- Job: the clear front of a sealed drone's nose. A daylight camera behind it looks from 30° up to 90° down.
- Seat in the nose: in side view the outer surface is an arc of 86 mm radius over 88°, then 40 mm straight under the chin. The recess runs 0.4 mm past both ends of this line. It is 94.8 mm wide at the top and narrows evenly with height to 58.8 mm at the chin.
- Eleven M3 button-head screws. Measured along the surface from the arc's top end: at 5.5 mm, one on the centre line and two at ±41.3; at 52, ±34.8; at 98, ±29.1; at 134, ±26.2; at 166, ±24.35.
- Round stops of 6.4 mm at each screw lie 2.05 mm under the outer surface. Between them, soft foam pushes outward with about 17 N a screw.
- Salt spray, sand, sun, knocks in transport.
- 40 a year.

The pane has to stay clear, take knocks and press evenly on foam. I choose polycarbonate, because acrylic chips at screw holes. Bare, it wouldn't stay clear: sand scratches it and sun yellows it. So its outer face gets a hard coat that blocks UV, put on after the bend, since bending could crack the coat. The coat is only about 0.01 mm thick, so it changes no fit.

The seat curves one way only, so the pane can be cut flat from 2 mm sheet and bent over a simple form, with no mould and no stretched, distorting areas. It is bent hot. Sprung cold to 86 mm, its surface would strain by 1 / 85 = 1.2%, a standing stress of about 28 MPa that invites cracks at the holes.

At 2 mm it sits flush, and the screws draw it down onto the stops, so the stops and not the fitter set the foam's squeeze. The outline leaves 0.4 mm all round in the recess. The holes are 3.8 mm for M3, which takes up scatter in the bend and the nose, and still leaves the 5.7 mm screw heads a rim to bear on.

The part in build123d (millimetres):

```python
"""Window, drawn where it stands in the drone: the nose points to -y, z is up, and the arc's centre lies 213 mm in front of the origin and 2 mm below it."""

import math
from build123d import *

WINDOW_CENTRE, WINDOW_R, WINDOW_FROM, WINDOW_TO, WINDOW_FLAT = (-213, -2), 86, 22, -66, 40
WINDOW_TOP_HALF = 47
WINDOW_END_HALF = 29
WINDOW_SHEET = 2  # polycarbonate, bent hot, then given a UV-blocking hard coat on its outer face
WINDOW_EDGE = 5
WINDOW_HOLE = 3.8
WINDOW_SCREW_ROWS = (5.5, 52, 98, 134, 166)  # along the pane from its top edge


def polar(radius, angle):
    return radius * math.cos(math.radians(angle)), radius * math.sin(math.radians(angle))


def mirrored(half):
    """A closed outline from its +x half."""
    return [*half, *((-p[0], *p[1:]) for p in reversed(half))]


WINDOW_ARC = WINDOW_R * math.radians(WINDOW_FROM - WINDOW_TO)
WINDOW_LENGTH = WINDOW_ARC + WINDOW_FLAT


def window_point(along, depth=0):
    """(y, z) at a distance along the pane from its top edge and a depth under its outer face, and the outward way there."""
    angle = WINDOW_FROM - math.degrees(min(along, WINDOW_ARC) / WINDOW_R)
    out, up = polar(1, angle)
    flat = max(along - WINDOW_ARC, 0)
    return (WINDOW_CENTRE[0] - (WINDOW_R - depth) * out - flat * up, WINDOW_CENTRE[1] + (WINDOW_R - depth) * up - flat * out), (-out, up)


def window_half(along, depth=0, top_rim=0, chin_rim=0):
    top, end, here = (window_point(*place)[0][1] for place in ((0, 0), (WINDOW_LENGTH, 0), (along, depth)))
    share = (top - here) / (top - end)
    return (WINDOW_TOP_HALF - top_rim) * (1 - share) + (WINDOW_END_HALF - chin_rim) * share


def window_slab(outer, inner, grow=0, chin=None):
    """The pane's shape between two depths, grown all round, or by another amount beside the chin."""
    start, end = -grow, WINDOW_LENGTH + grow
    top, bottom = window_point(0)[0][1], window_point(WINDOW_LENGTH)[0][1]
    top_half, end_half = WINDOW_TOP_HALF + grow, WINDOW_END_HALF + (grow if chin is None else chin)
    taper = (top_half - end_half) / (top - bottom)
    with BuildPart() as slab:
        with BuildSketch(Plane.YZ):
            with BuildLine():
                for depth in (outer, inner):
                    ThreePointArc(*[window_point(s, depth)[0] for s in (start, WINDOW_ARC / 2, WINDOW_ARC)])
                    Line(window_point(WINDOW_ARC, depth)[0], window_point(end, depth)[0])
                for s in (start, end):
                    Line(window_point(s, outer)[0], window_point(s, inner)[0])
            make_face()
        extrude(amount=70, both=True)
        with BuildSketch(Plane.XZ):
            Polygon(*mirrored([(end_half - 20 * taper, bottom - 20), (top_half + 20 * taper, top + 20)]), align=None)
        extrude(amount=320, mode=Mode.INTERSECT)
    return slab.part


WINDOW_SCREWS = [(0, WINDOW_SCREW_ROWS[0])] + [(side * (window_half(s) - WINDOW_EDGE), s) for s in WINDOW_SCREW_ROWS for side in (1, -1)]


def window_places(depth):
    return [Plane((x, *window_point(s, depth)[0]), x_dir=(1, 0, 0), z_dir=(0, *window_point(s)[1])).location for x, s in WINDOW_SCREWS]


with BuildPart() as window:
    add(window_slab(0, WINDOW_SHEET))
    with Locations(window_places(0)):
        Cylinder(WINDOW_HOLE / 2, 8, mode=Mode.SUBTRACT)

result = window.part
```
